Two of these fingers face each other in a robot's gripper and must hold both flat and round objects with up to 290 N each. Each hangs on two pairs of parallel links, whose inner faces are 45 mm apart, by 8 mm pins in bronze bushes of 10 mm outside and 30 mm length; taking the front pin as datum, the rear pin lies 32 mm behind and 30.3 mm outward, the line where the closed jaws meet lies 13.7 mm inward, and the gripper's case begins 66 mm behind. The tips should reach about 120 mm ahead of the front pin, with a rubber pad 52 x 31 x 3 mm on the flat jaw; 200 fingers a year, used in dirt and rain.

Flat things want a flat jaw, round things a notch, so the finger has both: the padded jaw at the tip and a V of about 100° behind it. With the jaws shut, the two notches still leave room for a 40 mm rod; anything round and thinner lies loose there, and must be held between the pads.

The knuckle is 44 mm wide and runs between the links with 0.5 mm to spare each side. Ahead of it the finger narrows to 32 mm, just wider than the pad. Both pin holes are bored straight through at 10 mm for the bushes.

Behind the V the finger is about 14 mm thick. With 290 N at the tip, some 76 mm away, it bends with roughly 20 MPa. I take 7075-T6 for the reserve, since operators will pry with it. Bare, it pits in rain, the more so against the bronze bushes, so I have it anodised 20 µm thick and sealed before the bushes are pressed in. The pin holes need it too, since the bushes leave 7 mm open at each end; they are reamed wider beforehand by what the layer takes up, about 0.013 mm, so that they end at 10 mm. The jaw face toes in by half a degree, so that it lies flat once the links' play is taken up under load.

The profile is one outline, milled from a block, with five shallow scallops on the back. But for the lead-ins of the pin holes, which are on one face only, it is symmetrical about its middle plane, so the same piece turned over makes the opposite finger.

CAD program (CadQuery, mm):

```python
"""Finger. A V notch for round things lies behind the flat jaw, whose back is ribbed.

x runs toward the tip, and y outward from the line where the closed jaws meet; the front pin's axis is at x = 684.4, y = 13.7."""

import math
import cadquery as cq

LEAD_IN = 0.5  # chamfer on the pin holes' mouths, on the upper face only
FINGER_TIP = 806
CASE_H = 44
DRIVE_PIVOT, IDLE_PIVOT = (568, 42.75), (536, 73)
LINK_L = 120
LINK_SHUT = -14
PIN_BUSH = (8, 10, 30)  # the pin holes are drawn as they end, after anodising
FINGER_W, FINGER_STEP, JAW_X, JAW_T, JAW_GAP = 32, 694, 753, 3, 0.1
JAW_TOE, FINGER_BACK, FINGER_RIBS = 0.5, ((757, 18), (FINGER_TIP, 12)), 5  # the jaws toe in by this angle, and lie flat under load


def polar(r, angle):
    return r * math.cos(math.radians(angle)), r * math.sin(math.radians(angle))


def outline(*corners):
    """A prism as high as the case, from corners (x, y) or (x, y, radius)."""
    body = cq.Workplane("XY").polyline([corner[:2] for corner in corners]).close().extrude(CASE_H / 2, both=True)
    for x, y, radius in (corner for corner in corners if len(corner) == 3):
        body = body.edges(cq.selectors.NearestToPointSelector((x, y, 0))).fillet(radius)
    return body


def link_end(pivot):
    along, across = polar(LINK_L, LINK_SHUT)
    return pivot[0] + along, pivot[1] + across


jaw, (knuckle, tip) = JAW_T + JAW_GAP, FINGER_BACK
heel = jaw + (FINGER_TIP - JAW_X + 1) * math.tan(math.radians(JAW_TOE))
ribs = [cq.Vector(*knuckle) + (cq.Vector(*tip) - cq.Vector(*knuckle)) * ((k + 1) / (FINGER_RIBS + 1)) for k in range(FINGER_RIBS)]

finger = outline((678, jaw, 6), (697, jaw), (724, 26, 7), (JAW_X - 1, heel), (FINGER_TIP, jaw), (*tip, 3), (*knuckle, 12),
                 (724, 44, 14), (690, 38, 14), (655, 62, 12), (635, 47, 8))
finger = finger.cut(cq.Workplane("XY").pushPoints([(at.x, at.y + 5.8) for at in ribs]).cylinder(CASE_H, 13 / 2))
for z in (FINGER_W / 2, -CASE_H / 2):
    finger = finger.cut(
        cq.Workplane("XY", origin=(FINGER_STEP, 0, z))
        .box(FINGER_TIP - FINGER_STEP, 60, (CASE_H - FINGER_W) / 2, centered=False)
    )
finger = (
    finger.faces(">Z").workplane(origin=(0, 0, 0))
    .pushPoints([link_end(pivot) for pivot in (DRIVE_PIVOT, IDLE_PIVOT)])
    .cskHole(PIN_BUSH[1], PIN_BUSH[1] + 2 * LEAD_IN, 90)
)

result = finger
```
